- Stiffens a robot's plastic lid and joins hinge, lifting ram and latch striker.
- Datum: the hinge's axis; distances run forward from it.
- Lies on the lid's inner liner. Hinge, ram fork and striker are screwed up against the liner from below, all with M5 threads.
- Hinge: at 34, x ±14 and ±34. Ram fork: at 68, x ±11. Striker: at 689, x ±11.
- Cables pass at 68, x -31, in a 14 mm grommet.
- Service holes in the liner begin 70 mm either side of the middle.
- The lid's roof is 50 mm above the liner at the front.
- Ram and spring push with up to 630 N.
- Inside a closed lid, some damp. 100 a year.

Pushing 68 mm from the hinge, the ram can bend the spine by up to 630 x 0.068 x 621 / 689 = 39 N m if the lid is held at its front by the striker, 621 mm beyond the ram. A flat strip 100 mm wide and 3 mm thick would see about 260 MPa and yield. I bend its edges up into a channel 30 mm high. That brings the stress to about 28 MPa, with the holes at the ram counted.

The channel is 100 mm wide. It covers the hinge's outer screws and leaves 20 mm to the service holes on each side. At 690 mm long it reaches from behind the hinge's screws to past the striker, and its 30 mm sides stay under the sloping roof.

I laser-cut it from 3 mm 5052-H32 with all its holes, then make two bends along its length. The 5.5 mm screw holes leave play, so the striker can be lined up with the latch before the screws are tightened.

The part in CadQuery (millimetres):

```python
"""Lid spine. The origin is the middle of its underside, 369 mm forward of the hinge's axis; y points back to the hinge and z up.

HINGE, RAM_Y, STRIKER_Y and LID_PORT give y from the robot's middle; SPINE_Y is the spine's own middle there.
"""

import cadquery as cq


def both(points):
    """Points and their mirror images across the first coordinate."""
    return [(s * p[0], *p[1:]) for p in points for s in ((1, -1) if p[0] else (1,))]


CLEAR = {3: 3.4, 4: 4.5, 5: 5.5, 6: 6.6, 8: 9.0}
SHELL_TOP = 842
HINGE = (384, SHELL_TOP + 6)
LEAF_SCREWS = both([(14, -34), (34, -34)])
FORK_SCREWS = [(-11, 0), (11, 0)]
RAM_Y = 316
STRIKER_Y = -305
SPINE_T, SPINE_L, SPINE_Y = 3, 690, 15
SPINE_W, SPINE_H = 100, 30
LID_PORT = (-31, RAM_Y)
PORT_HOLE = 14


def folded(width, length, height, t):
    """Channel of sheet of thickness t, open at the top; the inside radius is t."""
    inside = (
        cq.Workplane("XY", origin=(0, 0, t))
        .box(width - 2 * t, length, height - t, centered=(True, True, False))
        .edges("|Y and <Z")
        .fillet(t)
    )
    return (
        cq.Workplane("XY")
        .box(width, length, height, centered=(True, True, False))
        .edges("|Y and <Z")
        .fillet(2 * t)
        .cut(inside)
    )


SPINE_SCREWS = [(x, HINGE[0] + y) for x, y in LEAF_SCREWS] + [(x, at + y) for at in (RAM_Y, STRIKER_Y) for x, y in FORK_SCREWS]

result = (
    folded(SPINE_W, SPINE_L, SPINE_H, SPINE_T)
    .copyWorkplane(cq.Workplane("XY", origin=(0, -SPINE_Y, 0)))
    .pushPoints(SPINE_SCREWS)
    .circle(CLEAR[5] / 2)
    .cutBlind(SPINE_T)
    .pushPoints([LID_PORT])
    .circle(PORT_HOLE / 2)
    .cutBlind(SPINE_T)
)
```
